Two of these pins, 60 a year, are the shoulder and elbow axes of a subsea arm, and they also tie its two side plates together. Measured from the pin's middle, the plates' inner faces are 46.8 mm out either way and the plates are 20 mm thick. Each has a 14 mm hole and, from outside, a recess 24 mm across and 11 mm deep; nothing may stand out beyond the plates. Composite bushes with a running bore of 20.02 mm turn on the pin. At the shoulder they lie 35 to 46.5 mm from the middle, at the elbow 10 to 21.5 mm. The elbow is the worse case, with up to 9 kN across the pin. It works in sea water and is fitted with hand tools.

At the elbow each plate takes 4.5 kN at 50.8 mm from the middle, and the bushes push back at 15.75 mm. The moment is 158 N m, which gives about 200 MPa in a 19.95 mm body, so I turn the pin from cold-drawn 316 bar.

The body is 93.6 mm long and its shoulders set the distance between the plates. Spigots of 13.96 mm locate the plates. They are 8 mm long in a 9 mm web, so the nut clamps the plate and never bottoms on the spigot.

An M10 thread at each end takes a washer and nut inside the recess, and the pin ends flush with the plate at 133.6 mm overall. A 5 mm hexagon socket in each end holds the pin while a nut is tightened. The threads are cut close to the collet, and the body is turned with the tailstock in the centre holes.

CAD program (build123d, mm):

```python
"""Main pin."""

from functools import cache
from math import radians, tan
from build123d import *

RUN, PILOT = 0.05, 0.04  # taken off a running shaft and off a locating spigot
PITCH = {2.5: 0.45, 3: 0.5, 4: 0.7, 5: 0.8, 6: 1, 8: 1.25, 10: 1.5}
END_PLAY = 0.3
MOUNT_HEIGHT = 110
MOUNT_PLATE = 10
MOUNT_GAP = MOUNT_HEIGHT - 2 * MOUNT_PLATE
PIVOT_SPIGOT = 8
MAIN_PIN = 20
KEY_SOCKET = (3, 5)  # depths of the hexagon in a pin's end and of its drilling
MAIN_BUSH, PIVOT_BUSH = (20, 23, 10, 30, 1.5), (12, 14, 11, 20, 1)  # bore, outside, length, flange, its thickness
EYE_BUSH = (24, 27, 15)
HINGE_BLOCK = 66
CHEEK = 12
CHEEK_OUT = HINGE_BLOCK / 2 + CHEEK
TRUSS = 20
TRUSS_IN = CHEEK_OUT + MAIN_BUSH[4] + END_PLAY
NUT_SEAT = 11
MAIN_SPIGOT, ANCHOR_SPIGOT = 14, 11
CROSS_PINS = {"Main pin": (MAIN_PIN, 2 * TRUSS_IN, MAIN_SPIGOT, TRUSS - NUT_SEAT - 1, 2 * (TRUSS_IN + TRUSS), 10),  # body and its length, spigot and its length, length in all, thread
              "Anchor pin": (MAIN_PIN, 2 * TRUSS_IN, ANCHOR_SPIGOT, TRUSS - NUT_SEAT - 1, 2 * (TRUSS_IN + TRUSS - 1), 8),
              "Top pin": (EYE_BUSH[0], 2 * TRUSS_IN, ANCHOR_SPIGOT, TRUSS - NUT_SEAT - 1, 2 * (TRUSS_IN + TRUSS - 1), 8),
              "Pivot stud": (PIVOT_BUSH[0], MOUNT_GAP, PIVOT_SPIGOT, MOUNT_PLATE - 2, MOUNT_HEIGHT + 24, 8)}


def chain(corners, plane):
    """A face through corners that are one point, two (a chamfer) or three (an arc)."""
    with BuildSketch(plane) as sketch:
        with BuildLine():
            for corner, following in zip(corners, corners[1:] + corners[:1]):
                if len(corner) > 1:
                    (Line if len(corner) == 2 else ThreePointArc)(*corner)
                if (following[0] - corner[-1]).length > 1e-6:
                    Line(corner[-1], following[0])
        make_face()
    return sketch.sketch


def triples(points):
    return zip(points[-1:] + points[:-1], points, points[1:] + points[:1])


def section(*points):
    """Half section of a turned piece from (diameter, z); a third number chamfers that corner."""
    corners = []
    for a, p, b in triples([(Vector(p[0] / 2, p[1]), p[2] if len(p) > 2 else 0) for p in points]):
        corners.append([p[0] + (q[0] - p[0]).normalized() * p[1] for q in (a, b)] if p[1] else [p[0]])
    return chain(corners, Plane.XZ)


def facing(origin, normal):
    """A place on a face, its z out of the metal."""
    return Location(Plane(origin=origin, z_dir=normal))


class Revolved(BasePartObject):
    """A feature turned about its z from (diameter, z) points."""

    def __init__(self, *points, mode=Mode.SUBTRACT):
        super().__init__(Solid.revolve(section(*points).face(), 360, Axis.Z), mode=mode)


def drill_point(diameter):
    return diameter / 2 / tan(radians(59))


def Drilled(diameter, depth):
    Revolved((0, 0), (diameter, 0), (diameter, -depth), (0, -depth - drill_point(diameter)))


def hexagon(across_flats, z):
    with BuildSketch(Plane.XY.offset(z)) as sketch:
        RegularPolygon(across_flats / 2, 6, major_radius=False)
    return sketch.sketch


def key_socket(across_flats, z, way):
    """A hexagon that is broached into a drilled hole in an end face that looks toward way."""
    with Locations(facing((0, 0, z), (0, 0, way))):
        Drilled(across_flats, KEY_SOCKET[1])
    extrude(hexagon(across_flats, z), -way * KEY_SOCKET[0], mode=Mode.SUBTRACT)


def pin_ends(name):
    """Where the spigot and the thread end."""
    _, span, _, spigot_length, length, _ = CROSS_PINS[name]
    return span / 2 + spigot_length, length / 2


def cross_pin(name):
    """A pin between two plates, with a spigot and a thread at each end."""
    (body, span, spigot, *_, thread), (neck, end) = CROSS_PINS[name], pin_ends(name)
    shoulder, root = span / 2, thread - 1.6 * PITCH[thread]
    half = [(body - RUN, shoulder, 0.5), (spigot - PILOT, shoulder), (spigot - PILOT, neck, 0.4), (root, neck), (root, neck + 2), (thread, neck + 2, 0.5), (thread, end, 0.8), (0, end)]
    with BuildPart() as part:
        revolve(section(*[(p[0], -p[1], *p[2:]) for p in half[::-1]], *half), Axis.Z)
        for way in (1, -1):
            key_socket(thread / 2, way * end, way)
    return part.part


@cache
def make_main_pin():
    return cross_pin("Main pin")


result = make_main_pin()
```
